The screw of a susceptor lift runs in two back-to-back angular contact bearings, 8 × 19 × 6 mm each, and this part holds the upper one in line with the lower and clamps both outer rings to an aluminium shelf. Measured up from the shoulder under the lower bearing, the shelf's 19 mm pocket ends at 4.5 mm in the floor of a 29 mm counterbore; three 2.9 mm screw holes, 120° apart on an 11.8 mm radius, come through from below, an 11 mm sleeve turns on the upper inner ring, and a lock nut turns from 15 mm upward. A stalled drive pushes the bearings off the shelf with up to 0.95 kN; the unit works in cleanroom air of up to 60 °C, where nothing may flake, and we build 300 a year.

Most of the bearing pair stands above its pocket, so the cap must centre the upper bearing as well as clamp it. I turn it from 303 stainless, because passivating adds no thickness to the bearing fit.

The 19.02 mm bore is 7 mm deep. It takes the upper bearing and reaches 1 mm down over the lower one, which centres the cap. The 28 mm outside therefore has play in the counterbore, and the end face stays 0.5 mm off its floor, so the screws clamp the rings and not the shelf.

The lip is 1.5 mm thick with a 16 mm hole, so it presses only on the outer ring and clears the sleeve by 2.5 mm. A stall shears it with 950 / (π × 19 × 1.5) = 11 MPa. Three M2.5 threads run up the 4.5 mm wall, and each takes 950 / 3 = 317 N of the stall.

CAD program (OpenSCAD, mm):

```openscad
// Bearing cap, lip up. z = 0 is its open end face, 5 mm above the shoulder under the lower bearing.
// SHELF_TOP, BEARING_Z and CAP_TOP are heights in the whole lift; BEARING_Z is that shoulder.

$fn = 96;

SHELF_TOP = 132.5;
BEARING_D = 19;
BEARING_W = 6;
BEARING_Z = 126.5;
CAP_D = 28;
CAP_TOP = 140;
CAP_GAP = 0.5;
CAP_CIRCLE = 11.8;
LIP_D = 16;
CAP_SEAT = 1.5;
SCREW_D = 2.5;
eps = 0.01;

CAP_Z = SHELF_TOP - CAP_SEAT + CAP_GAP;
CAP_H = CAP_TOP - CAP_Z;
CAP_RECESS = BEARING_Z + 2 * BEARING_W - CAP_Z;
CAP_BORE = BEARING_D + 0.02;

module sleeve(outer, inner, length, edge = 0.3) {
    rotate_extrude()
        polygon([
            [inner / 2, 0],
            [outer / 2 - edge, 0],
            [outer / 2, edge],
            [outer / 2, length - edge],
            [outer / 2 - edge, length],
            [inner / 2, length]
        ]);
}

difference() {
    sleeve(CAP_D, LIP_D, CAP_H);

    // bearing recess
    translate([0, 0, -eps])
        cylinder(d = CAP_BORE, h = CAP_RECESS + eps);

    // screw holes
    for (a = [90, 210, 330])
        rotate([0, 0, a])
            translate([CAP_CIRCLE, 0, -eps])
                cylinder(d = SCREW_D, h = CAP_H + 2 * eps);
}
```
